An end cover of a mobile robot is open at the top, below the slot through which a safety scanner looks. This part closes it. Origin at the robot's middle on the floor, x toward this end.

- The cover's 2 mm wall ends at z = 181. Its outer outline runs along y = ±325 and x = 380, with R85 corners. The side walls continue it from x = 232 back to x = 196, then step in to y = ±307.
- Above, a fixed screen has its lower edge at z = 183.5. Its outer face runs from (180, ±306) to (300, ±45).
- The scanner stays on the robot: a 60 mm square body centred at x = 342, with a 54 mm hood at this height.
- The cover, with this part on it, pulls off along +x.
- Nothing may stand in the slot above z = 183.
- Dust and dropped screws should stay out. 400 a year.

Only 2.5 mm lies between the wall's top and the screen, so the lid is a flat 2 mm sheet of DC01 on the wall's edge. It leaves 0.5 mm under the screen. It is laser-cut, welded to the cover and ground flush, which makes the joint disappear under paint.

The scanner decides the shape. A closed hole round it would trap the cover, so the lid has a bay 96 mm wide that is open toward the robot's middle. The cover then slides off past the scanner. In front of the scanner a strip 6 mm wide still joins the two halves.

The slanting inner edges lie 4 to 8 mm behind the screen's outer face. That overlap hides the gap and keeps falling dirt out there. The bay itself stays open, 18 mm on each side of the scanner's body, so a small screw can still fall in. At the sides the lid runs back over the side walls and follows their step, so their top edges are covered too.

The model, in CadQuery:

```python
"""End lid."""

import cadquery as cq

LOW_T = 2
END_X, FLANK_Y, CORNER_R = 380, 325, 85
SLOT_Z = 183
LID_Z = SLOT_Z - LOW_T
RECESS_X = 196
RECESS_Y = 307
NECK_X = 180
NOSE_X = 300
SCANNER_X = 342
SCANNER_W = 60
SCANNER_BAY = 96


bay, reach = SCANNER_BAY / 2, SCANNER_X + SCANNER_W / 2 + 2
side = [(reach, bay), (NOSE_X - 10, bay), (NECK_X - 1, RECESS_Y - 8), (NECK_X - 1, RECESS_Y), (RECESS_X, RECESS_Y), (RECESS_X, FLANK_Y), (END_X, FLANK_Y)]
lid = (
    cq.Workplane("XY", origin=(0, 0, LID_Z))
    .polyline([(x, -y) for x, y in side] + side[::-1])
    .close()
    .extrude(LOW_T)
    .edges("|Z").edges(">X")
    .fillet(CORNER_R)
    .edges("|Z")
    .edges(cq.selectors.BoxSelector((reach - 1, -bay - 1, LID_Z - 1), (reach + 1, bay + 1, SLOT_Z + 1)))
    .fillet(10)
)

result = lid
```
